Job: close the back of a bin full of loose plastic bottles. People tip sacks in over its top edge.

Heights are from the floor, and x is from the bin's middle. The side walls are 736 apart inside and end at 968 high here. Behind the part run two 40 mm square rails, centred at 540 and 900. Each has five M6 threaded inserts at x 0, ±168 and ±336, whose heads stand 0.6 proud of the rail. A bottom pan's upper face is at 151.5. The bin's sloping floor ends 4 in front of the part, at a height of 555.

The heap pushes with up to 200 N, spread out. Bottles rub on it all day, and it gets wiped down. It must come out for work on the elevator. We build 60 a year.

Bottles rub here and it is wiped, so paint would wear through. I use bare 304, 2 mm thick, laser-cut and left flat. The two rails carry it: the free height between them is only 320, and 200 N spread over the sheet is little for that.

It is 734 wide, 1 mm clear of each side wall, so it drops in from above after the frame is welded. It runs from 152, just over the pan, to 960, which is 8 below the tops of the side walls. No bottle can get under or round it.

Ten holes match the inserts, 6.6 in the upper row and 8 in the lower. The sheet stands on the insert heads, so there is a 0.6 gap to the rails, far too small for a bottle and of no harm. Ordinary M6 clearance gives 0.3 each way, which does within one rail but not between the two: welded 360 apart, they can stray by 1, and two such rows together would take up only 0.6, so the lower one could miss its inserts by 0.4. That is why the five lower holes are 8, which gives 1 each way, with M6 washers under their screw heads. Both rows together take up 1.3.

The top edge is bare sheet, 40 above the upper rail. Sacks and hands slide over it, so it must be deburred and rounded by hand.

The model, in FreeCAD:

```python
"""Rear wall."""

import FreeCAD as App
import Part
from FreeCAD import Vector

CLEAR = {3: 3.4, 4: 4.5, 5: 5.5, 6: 6.6, 8: 9, 10: 11, 12: 13.5, 14: 15.5, 16: 17.5}  # clearance holes for metric screws, by thread size
GROUND = 110  # floor to the underside of the frames
TUBE = 40
SHEET = 2  # thickness of the sheet
INSIDE = 736  # the room between the side walls
REAR_TOP = 960
REAR_RAILS_Z = (900, 540)
LOWER_HOLE = 8  # takes up the welding error between the rails; M6 washers go under these screw heads


def holes(z, d):
    return [Part.makeCylinder(d / 2, SHEET, Vector(168 * k, 0, z), Vector(0, 1, 0)) for k in range(-2, 3)]


bottom = GROUND + TUBE + 2
wall = Part.makeBox(INSIDE - 2, SHEET, REAR_TOP - bottom, Vector(1 - INSIDE / 2, 0, bottom))
wall = wall.cut(holes(REAR_RAILS_Z[0], CLEAR[6]))  # upper row
wall = wall.cut(holes(REAR_RAILS_Z[1], LOWER_HOLE))

result = wall
Part.show(result)
```
